This part carries a driven, steered front wheel of a 1/10 buggy. The origin is where kingpin axis and axle cross; x is outward, y back.

- Hub carrier: two lugs 20.3 mm apart, above and below. Through each comes a kingpin screw with a 4 mm long M3 end. Its web, 11 mm inboard and 12.4 wide, has a 6.8 mm opening for the drive shaft. The wheel must stop against this web at 29 degrees as inner wheel, 25 as outer.
- Axle: 5 mm, in two 5 x 8 x 4 bushes with 10 x 1 flanges, whose outer faces lie at x 5 and 14. Inboard of them turns its 11.4 mm cup.
- Tie rod: M3 ball stud at x -8, y 21, ball 9.3 mm below the axle, 18 N.
- Wheel hub: from x 14.4; rim 25 mm inside radius, its inboard edge at x -2.9.

A landing puts 120 N upward at x 14. Wet grit. 40,000 a year.

The kingpins screw straight into this part, and the landing's 120 N x 14 mm pulls on them with about 72 N each, 23 mm apart. Short M3 threads in plastic would creep under that, so it is die-cast zinc, with the bush seats reamed and the threads tapped in a jig.

The body is a 15 mm barrel. Its inboard bore of 11.8 mm clears the turning cup by 0.2 mm; the bush seats beyond it are 7.97 mm, for a press fit. The barrel tapers outward and still leaves 2 mm round the outer bush. The kingpin bosses stand 10 mm from the axle on each side, which leaves 0.15 mm to each lug, and the threads end 0.3 mm short of the cup.

A 3.6 mm thick arm reaches back to the tie rod, inboard of the rim. Two small lugs meet the carrier's web at 29 and 25 degrees. They touch 5 mm off centre, on solid web beside the shaft's opening.

The model, in CadQuery:

```python
"""Knuckle."""

from math import cos, radians, sin, tan
import cadquery as cq

CLEAR = 3.2
SIDES = (1, -1)
HUB_X = 88  # kingpin axis, from the car's middle, as is the x of TIE_OUT
BUSH = (5, 10, 4)  # the rear hubs' bush: bore, outside, length; only its length is used here
KNUCKLE_BUSH = (5, 8, 4)
BUSH_FLANGE = (10, 1)
HUB_BUSHES = (5, 10)
STUB_D = 11.4
KING_Z = 10
CARRIER_BACK = -11
KNUCKLE_ARM = 3.6
TIE_OUT = (80, 21)
INNER_LOCK = 29
OUTER_LOCK = 25

KNUCKLE_D, KNUCKLE_SEAT, LUG_R = 15, KNUCKLE_BUSH[1] - 0.03, 1.3
KNUCKLE_ENDS, KNUCKLE_STEP = (-4, HUB_BUSHES[1] + BUSH[2] - BUSH_FLANGE[1]), HUB_BUSHES[0] + BUSH_FLANGE[1]

(x, y), (inner, outer), half = (TIE_OUT[0] - HUB_X, TIE_OUT[1]), KNUCKLE_ENDS, KNUCKLE_ARM / 2

# barrel along the axle, tapered outside the step
tip_r = KNUCKLE_D / 2 - (outer - KNUCKLE_STEP) * tan(radians(12))
barrel = (
    cq.Workplane("XY")
    .polyline([(inner, 0), (inner, KNUCKLE_D / 2), (KNUCKLE_STEP, KNUCKLE_D / 2), (outer, tip_r), (outer, 0)])
    .close()
    .revolve(360, (0, 0, 0), (1, 0, 0))
)

kingpin = cq.Workplane("XY").circle(7.4 / 2).extrude(KING_Z, both=True, taper=2)

# steering arm, rounded around the tie rod's hole
arm_outline = (
    cq.Sketch()
    .polygon([(0.5, 5), (10, 5), (x + 0.7, y + 5.2), (x - 5.2, y - 0.2), (0.5, 5)])
    .vertices("<X or >Y")
    .fillet(3.6)
)
arm = cq.Workplane("XY").placeSketch(arm_outline).extrude(half, both=True, taper=2)

body = barrel.union(kingpin).union(arm)

for s, lock in zip(SIDES, (INNER_LOCK, OUTER_LOCK)):  # lugs that meet the carrier's web at lock
    a = radians(-s * lock)
    lug_x, lug_y = CARRIER_BACK + LUG_R, s * 5
    u, v = lug_x * cos(a) - lug_y * sin(a), lug_x * sin(a) + lug_y * cos(a)
    nose = cq.Workplane("XY").center(u, v).circle(LUG_R).extrude(half, both=True, taper=2)
    web = (
        cq.Workplane("XY")
        .polyline([(u - 0.5, v - s), (inner + 0.5, s * 6.6), (2, s * 6.6), (u + 0.3, v + s * 1.1)])
        .close()
        .extrude(half, both=True, taper=2)
    )
    body = body.union(nose).union(web)

# room for the stub, widening inwards, and the seat of the bush
stub_r = (STUB_D + 0.4) / 2
mouth_r = stub_r + (KNUCKLE_STEP - inner) * tan(radians(1.5))
axle_bore = (
    cq.Workplane("XY")
    .polyline([
        (inner, 0),
        (inner, mouth_r),
        (KNUCKLE_STEP, stub_r),
        (KNUCKLE_STEP, KNUCKLE_SEAT / 2),
        (outer, KNUCKLE_SEAT / 2),
        (outer, 0),
    ])
    .close()
    .revolve(360, (0, 0, 0), (1, 0, 0))
)
tie_bore = cq.Workplane("XY").center(x, y).circle(CLEAR / 2).extrude(2, both=True)
king_bore = cq.Workplane("XY").circle(3 / 2).extrude(KING_Z, both=True)

result = body.cut(tie_bore).cut(axle_bore).cut(king_bore)
```
